A double-acting hydraulic cylinder of 125 mm bore works at up to 250 bar and needs a piston that pushes its 63 mm rod with 306 kN and pulls it back with 229 kN. Measured from the rod's shoulder toward its end, the rod has a 44 mm centring seat with an O-ring for 14 mm and an M42 x 2 thread from 19 to 44 mm, and the cylinder's flat floor meets the piston at 45 mm. It must carry a bought seal 125 x 110 x 10, whose groove has to be 1 mm longer than the seal, and guide tape 9.5 mm wide and 1.5 mm thick, which is made for grooves 9.7 mm wide, and must not unscrew in service; 600 are needed a year.

Ductile iron turns cleanly and is strong enough. Pushing, the piston bears on the rod's shoulder: 306 kN on about 1,350 mm² is 227 MPa. Pulling, the thread sees about 80 MPa of mean shear.

The body is 45 mm long and 124.6 mm in diameter, so metal stays 0.2 mm off the bore and only tape and seal touch it. The seal sits in the middle in a groove 11 mm long with a 110 mm floor. A tape groove on each side, floor 122 mm, spreads the guiding over the full length.

The bore is threaded M42 x 2 and opens to a plain 44 mm seat, with a chamfer that leads the O-ring in. Everything that seals or guides is turned in one chucking, which keeps it concentric.

Two 8 mm holes take a pin spanner. A radial M6 set screw locks the thread; it lies under one guide tape, so it cannot work out into the bore.

CAD program (build123d, mm):

```python
"""Piston. z = 0 is the face toward the cylinder's floor; the rod's shoulder bears on the face at z = 45."""

from collections import namedtuple
from build123d import *

UP = (0, 0, 1)
RIGHT = (1, 0, 0)
BACK = (0, 1, 0)
SIDES = (-1, 1)
Screws = namedtuple("Screws", "standard d length places")  # a place lies under the head, its z points away from the work
GRUB = "ISO4026"


def at(point, way=UP, across=None):
    """The place at a point whose z runs along way, and whose x runs along across."""
    return Location(Plane(origin=point, z_dir=way, x_dir=across or (BACK if abs(way[0]) == 1 else RIGHT)))


CLEARANCE = {3: 3.4, 4: 4.5, 5: 5.5, 6: 6.6, 8: 9, 10: 11, 12: 13.5, 16: 17.5}
BORE = 125
PISTON_H = 45
PISTON_THREAD = 42
PISTON_SEAL = (110, BORE, 10)
SEAL_ROOM = 1
PISTON_SEAL_Z = 17.5
WEAR_RING = (122, BORE, 9.7)
SEAL_GAP = 0.2
WEAR_RING_Z = (4, PISTON_H - 4 - WEAR_RING[2])
PISTON_SEAT = 44
PISTON_SEAT_Z = 31
PISTON_LOCK = Screws(GRUB, 6, 12, [at((PISTON_THREAD / 2 + 12, 0, WEAR_RING_Z[0] + WEAR_RING[2] / 2), RIGHT)])  # under the wear ring
SPANNER_HOLE = 8
CUT = Mode.SUBTRACT
FROM_FOOT = (Align.CENTER, Align.CENTER, Align.MIN)


def rod(d, z0, z1, places=(Location(),), mode=Mode.ADD):
    with Locations(*[place * Pos(0, 0, min(z0, z1)) for place in places]):
        Cylinder(d / 2, abs(z1 - z0), align=FROM_FOOT, mode=mode)


def hole(d, z0, z1, places=(Location(),)):
    rod(d, z0, z1, places, CUT)


def outline(corners):
    """A sketch through corners (u, v), or (u, v, radius) where they are rounded."""
    with BuildSketch() as sketch:
        with BuildLine():
            Polyline(*[corner[:2] for corner in corners], close=True)
        make_face()
        for u, v, radius in (corner for corner in corners if len(corner) == 3):
            fillet(sketch.vertices().sort_by_distance((u, v, 0))[0], radius)
    return sketch.sketch


def turned(corners, mode=Mode.ADD):
    """An outline (radius, z) revolved about z."""
    revolve(Plane.XZ * outline(corners), Axis.Z, mode=mode)


def groove(floor, z, width, *radius):
    """A groove round the outside, from z upward; a radius rounds the corners of its floor."""
    turned([(floor / 2, z, *radius), (floor, z), (floor, z + width), (floor / 2, z + width, *radius)], CUT)


def piston_grooves():
    return [(PISTON_SEAL[0], PISTON_SEAL_Z - SEAL_ROOM / 2, PISTON_SEAL[2] + SEAL_ROOM), *[(WEAR_RING[0], z, WEAR_RING[2]) for z in WEAR_RING_Z]]


r, thread, seat = BORE / 2 - SEAL_GAP, PISTON_THREAD / 2, PISTON_SEAT / 2
with BuildPart() as piston:
    turned([(thread, 0), (r - 1, 0), (r, 1), (r, PISTON_H - 1), (r - 1, PISTON_H), (seat + 1, PISTON_H), (seat, PISTON_H - 3),
            (seat, PISTON_SEAT_Z - 2), (thread, PISTON_SEAT_Z - 2)])
    for sizes in piston_grooves():
        groove(*sizes)
    hole(SPANNER_HOLE, 0, SPANNER_HOLE, [Pos(0, s * 38) for s in SIDES])
    hole(PISTON_LOCK.d, 0, -PISTON_LOCK.length - 1, PISTON_LOCK.places)
    hole(CLEARANCE[PISTON_LOCK.d], 0, r, PISTON_LOCK.places)

result = piston.part
```
